In a pallet truck's lifting linkage, a crank swings on a fixed shaft beside a carriage plate and must be kept at its distance from it.

- Shaft: 39.95 mm.
- From the plate's face to the end face of the crank's bush: 11.3 mm.
- The bush is 40 mm inside and 44 outside, and stands 0.5 mm proud of the crank. The plate is flat to a radius of 35 mm round the shaft.
- The crank swings through 41° at each lift, with light side thrust. It must not bind.
- The piece is slipped over the shaft at assembly, with no tools.
- Dry, indoors. Two a truck, 600 a year.

This is a plain ring, turned and parted from S235 bar and zinc plated. The thrust is light and the swing slow, so it needs no bearing material of its own.

It is 11.1 mm long in a gap of 11.3, so the crank keeps 0.2 mm of play and can't be clamped. The bore is 40.2 mm, an easy slide on the shaft. The outside is 46 mm: that backs the bush's end face out to its edge, 44 mm across, and still sits well inside the flat of the plate. Corners are broken by 0.5 mm at both ends, so the ring goes on either way round and finds the shaft easily.

The part in build123d (millimetres):

```python
"""Crank spacer."""

from build123d import *

SHAFT_D = 40
CRANK_SPACER = 11.1


def outline(*corners):
    """A polygon; a third number rounds that corner."""
    with BuildSketch() as sketch:
        with BuildLine():
            Polyline(*[c[:2] for c in corners], close=True)
        make_face()
        for corner in corners:
            if len(corner) > 2 and corner[2]:
                fillet(sketch.vertices().sort_by_distance((*corner[:2], 0))[0], corner[2])
    face = sketch.face()
    return Sketch([face if face.normal_at().Z > 0 else -face])


def section(*corners):
    """Half the section of a round piece, as diameters and heights."""
    return Plane.XZ * outline(*[(c[0] / 2, *c[1:]) for c in corners])


def bore_line(d, length):
    """Corners of a bore with a lead-in at each end, from the top down."""
    return [(d + 1, length), (d, length - 0.5), (d, 0.5), (d + 1, 0)]


with BuildPart() as spacer:
    revolve(section((45, 0), (46, 0.5), (46, CRANK_SPACER - 0.5), (45, CRANK_SPACER), *bore_line(SHAFT_D + 0.2, CRANK_SPACER)), Axis.Z)

result = spacer.part
```
